Joins two cam plates and carries the springs that throw a switch.

- Cam plates: case-hardened steel, each 2.5 mm thick, held 3.4 mm apart. They must stay parallel and move as one.
- Between them a spring guide, 3 mm thick with an eye of 6.15 mm, turns on the pin.
- The guide swings about 149° relative to the cams at each stroke.
- Load: up to 920 N across the pin, from the guide, shared by both plates.
- 16,000 strokes, greased, in a dry cabinet.
- The joint is never taken apart.
- Yearly need: 30,000.

A permanent joint that also sets a distance suggests a shouldered rivet. The middle is 6 mm across and 3.4 mm long. It fits the guide's eye with 0.15 mm of play and leaves the guide 0.4 mm endwise, while its shoulders keep the cam plates apart.

The tails are 4 mm across, which leaves a shoulder 1 mm wide all round for each plate to sit on. Each tail carries 460 N: 37 MPa in shear, and 46 MPa against the 2.5 mm plate. The guide bears on the middle with 920 / (6 × 3) = 51 MPa.

The pin is cold headed from 4 mm wire, with the thicker middle upset. C10C suits this because it stays soft enough to rivet. Both tails are closed to heads of 6 mm over the hardened plates.

CAD program (CadQuery, mm):

```python
"""Cam pin."""

import cadquery as cq

SIDES = (-1, 1)
CAM_T = 2.5
CAM_GAP = 3.4
CAM_PIN_D = 6
CAM_PIN_TAIL = 4

d = CAM_PIN_D
length = CAM_GAP
tail = CAM_PIN_TAIL
grip = CAM_T

rivet = cq.Workplane("XY").circle(d / 2).extrude(length)
for z, way in zip((0, length), SIDES):
    shank = cq.Workplane("XY").workplane(offset=z).circle(tail / 2).extrude(way * grip)
    head = (
        cq.Workplane("XY")
        .workplane(offset=z + way * grip)
        .circle(1.5 * tail / 2)
        .extrude(way * 0.3 * tail)
    )
    rivet = rivet.union(shank).union(head)

result = rivet
```
